Between a servo motor's frame and its brake housing we need a bracket. It centres the housing, which holds the rear bearing, and keeps brake dust out of the windings, also while the brake is off for service.

Measured backward from the frame's rear face:
- frame bore 160.01, O-ring in its last 2.7 mm; resin fills the bore up to -6.5, and inside 152 across up to -2;
- brake housing: joint face at 10, bore 165, O-ring in its first 2.7 mm;
- shaft 40 across; brake hub, 64 across, from 4; brake plate, 152 across, from 5.6;
- four M8 screws pass through, 184 circle, at 30°, 120°, 210° and 300°;
- outline as the frame: 176 across, arms 114 wide, corners free for M12 bolts on a 200 circle.

The rear bearing puts 1,020 N across the joint and the brake up to 59 N m through it. The rotor's air gap is 0.7. We build 4,000 a year, for coolant mist.

Two registers that run true to each other are the heart of this piece, since any error between them moves the rotor in its 0.7 gap. They are turned at 159.99 and 164.98, each with 0.02 of play, and lie within 0.03 of each other. Both are 6 long, so they reach past the O-rings and still stop short of the resin.

It is a gravity die casting in A356, with 1 mm of stock on the turned faces, and is painted.

A 4 mm partition from -1 to 3 closes the frame. It clears the resin and the hub by 1 mm each. Its hole of 42 leaves 1 mm round the shaft, a narrow way for dust. The spigots' walls are about 3.2 thick, which leaves room for the resin inside one and the brake plate inside the other.

The long screws pass through 9 mm holes. The four lobes without screws are cored from behind to save metal.

CAD program (CadQuery, mm):

```python
"""Rear bracket.

z runs backward from the motor's mounting face: the frame's rear face, from which the brief measures, is at z = 94.
"""

import math
import cadquery as cq

STOCK = 1.0
LEAD_IN = 0.5  # chamfer of the spigots' tips
REGISTER_PLAY = 0.02
CLEARANCE = {3: 3.4, 4: 4.5, 6: 6.6, 8: 9.0}  # ISO 273 medium
SPIGOT_LENGTH = 6
FLANGE = 176
HALF = FLANGE / 2
TIE_PCD, TIE_ANGLE, TIE_M = 184, 30, 8  # frame screws, front and rear
JACK_ANGLE = 60
FRAME_BACK_Z = 94
ARM, CROWN, EDGE_R, HOLLOW_R = 57, 2, 3, 18  # the cross-shaped outline
STATOR_D = 160
FRAME_BORE_D = STATOR_D - 0.08
REAR_SWELL = 0.09


def polar(r, degrees):
    return r * math.cos(math.radians(degrees)), r * math.sin(math.radians(degrees))


def circle_of(d, count, first=0):
    return [polar(d / 2, first + 360 * k / count) for k in range(count)]


BRACKET_BACK_Z = 104
PARTITION_Z, PARTITION_HOLE_D, SPIGOT_WALL = (93, 97), 42, 3.2
HOUSING_PILOT_D = 165
LOBE_CORE_D = 9
TIE_HOLES = circle_of(TIE_PCD, 4, TIE_ANGLE)
FREE_LOBES = circle_of(TIE_PCD, 4, JACK_ANGLE)


def lean(depth, degrees):
    """What a drafted wall loses over that depth."""
    return depth * math.tan(math.radians(degrees))


def spigot(d, z, way):
    """A register that stands on the face z, chamfered at its tip."""
    return (
        cq.Workplane("XY", origin=(0, 0, z))
        .circle((d - REGISTER_PLAY) / 2)
        .extrude(way * SPIGOT_LENGTH)
        .faces(">Z" if way > 0 else "<Z")
        .edges()
        .chamfer(LEAD_IN)
    )


def bore(d, z, floor):
    """The drafted room inside a spigot, from its cast mouth to the partition."""
    r = d / 2
    return (
        cq.Workplane("XZ")
        .polyline([(0, z), (r, z), (r - lean(abs(floor - z), 3), floor), (0, floor)])
        .close()
        .revolve(360, (0, 0), (0, 1))
        .faces(">Z" if floor > z else "<Z")
        .edges()
        .fillet(1.5)
    )


def body_outline(inset):
    """The cross-shaped outline: flat above and below, crowned flanks, hollow corners for the mounting bolts."""
    top, arm = HALF - inset, ARM - inset
    flank = top - CROWN
    wire = (
        cq.Workplane("XY")
        .moveTo(flank, -arm)
        .threePointArc((top, 0), (flank, arm))
        .lineTo(arm, arm)
        .lineTo(arm, top)
        .lineTo(-arm, top)
        .lineTo(-arm, arm)
        .lineTo(-flank, arm)
        .threePointArc((-top, 0), (-flank, -arm))
        .lineTo(-arm, -arm)
        .lineTo(-arm, -top)
        .lineTo(arm, -top)
        .lineTo(arm, -arm)
        .close()
        .val()
    )
    inner = cq.selectors.BoxSelector((-ARM - 1, -ARM - 1, -1), (ARM + 1, ARM + 1, 1))
    return (
        cq.Sketch()
        .face(wire)
        .vertices(">X or <X or >Y or <Y")
        .fillet(EDGE_R)
        .reset()
        .vertices(inner)
        .fillet(HOLLOW_R + inset)
        .reset()
    )


BRACKET_TIPS = FRAME_BACK_Z - SPIGOT_LENGTH, BRACKET_BACK_Z + SPIGOT_LENGTH

# the drafts start from the raw faces of the casting, STOCK outside the machined ones
front, back = FRAME_BACK_Z - STOCK, BRACKET_BACK_Z + STOCK
low, high = BRACKET_TIPS[0] - STOCK, BRACKET_TIPS[1] + STOCK
mouth, rear_mouth = STATOR_D - 2 * SPIGOT_WALL, HOUSING_PILOT_D - 2 * SPIGOT_WALL

body = (
    cq.Workplane("XY", origin=(0, 0, FRAME_BACK_Z))
    .placeSketch(
        body_outline(lean(FRAME_BACK_Z - front, 1)),
        body_outline(lean(BRACKET_BACK_Z - front, 1)).moved(
            cq.Location((0, 0, BRACKET_BACK_Z - FRAME_BACK_Z))
        ),
    )
    .loft(ruled=True)
)

lobe_core = cq.Solid.makeCone((LOBE_CORE_D - 1) / 2, LOBE_CORE_D / 2, back - PARTITION_Z[1])
lobe_cores = (
    cq.Workplane("XY", origin=(0, 0, PARTITION_Z[1]))
    .pushPoints(FREE_LOBES)
    .eachpoint(lambda loc: lobe_core.moved(loc), True)
)

result = (
    body.union(spigot(FRAME_BORE_D + REAR_SWELL, FRAME_BACK_Z, -1))
    .union(spigot(HOUSING_PILOT_D, BRACKET_BACK_Z, 1))
    .cut(bore(mouth, low, PARTITION_Z[0]))
    .cut(bore(rear_mouth, high, PARTITION_Z[1]))
    .cut(lobe_cores)
    .copyWorkplane(cq.Workplane("XY", origin=(0, 0, BRACKET_TIPS[1])))
    .pushPoints([(0, 0)])
    .hole(PARTITION_HOLE_D)
    .pushPoints(TIE_HOLES)
    .hole(CLEARANCE[TIE_M])
)
```
